Contact blade for the plug of a 24 V valve. Three are used in each valve, 600,000 a year; two carry the coil's current and the third is an idle earth.

Datum: the socket's outer face, z outward.

- Plug: a fork contact with a 0.42 mm gap grips the blade's thickness between z = 2.3 and 2.8. The fork is open up to z = 8.3.
- The plug's gasket has a slot of 3 × 1 mm, and its cell is 3.2 mm wide.
- Socket: 4 mm of plastic moulded round the blade, which must not pull out when the plug is removed.
- A thin stranded lead is soldered on behind the socket, where 7 mm is free.
- Current: 0.39 W / 24 V = 16 mA.
- Indoors, −10 to 50 °C, with shocks of 100 m/s². The contact must stay sound for years without being touched.

At 16 mA the current asks for almost no metal; the fork and the gasket set the section. A thickness of 0.5 mm opens the 0.42 mm fork by 0.04 mm on each side, which gives the contact its pressure. The 2.6 mm width passes the gasket's slot with 0.2 mm to spare on each side, and 0.6 mm corner radii help it find the way in.

The blade is stamped flat from C260 brass, which conducts well and needs no bend here. Tin keeps the contact face sound and takes solder.

It is 13.5 mm long: 7 mm in the plug, 1.3 mm short of the fork's root, then 4 mm in the socket and 2.5 mm behind it. Two 1.1 mm holes are pierced in it. Plastic flows through the one in the middle of the socket and locks the blade; the lead is hooked through the one in the tail before soldering. Beside each hole 0.75 mm of brass remains.

The part in build123d (millimetres):

```python
"""Blade."""

from build123d import *

SOCKET_T = 4
BLADE_W = 2.6
BLADE_T = 0.5
BLADE_OUT = 7
BLADE_TAIL = 2.5
BLADE_EYE, BLADE_HOLES = 1.1, (-SOCKET_T / 2, -SOCKET_T - BLADE_TAIL + 1.2)  # an anchor in the plastic, and the solder eye

with BuildPart() as blade:
    with BuildSketch(Plane.YZ.offset(-BLADE_T / 2)):
        with Locations((0, BLADE_OUT)):
            RectangleRounded(BLADE_W, BLADE_OUT + SOCKET_T + BLADE_TAIL, 0.6, align=(Align.CENTER, Align.MAX))
        with Locations(*[(0, z) for z in BLADE_HOLES]):
            Circle(BLADE_EYE / 2, mode=Mode.SUBTRACT)
    extrude(amount=BLADE_T)

result = blade.part
```
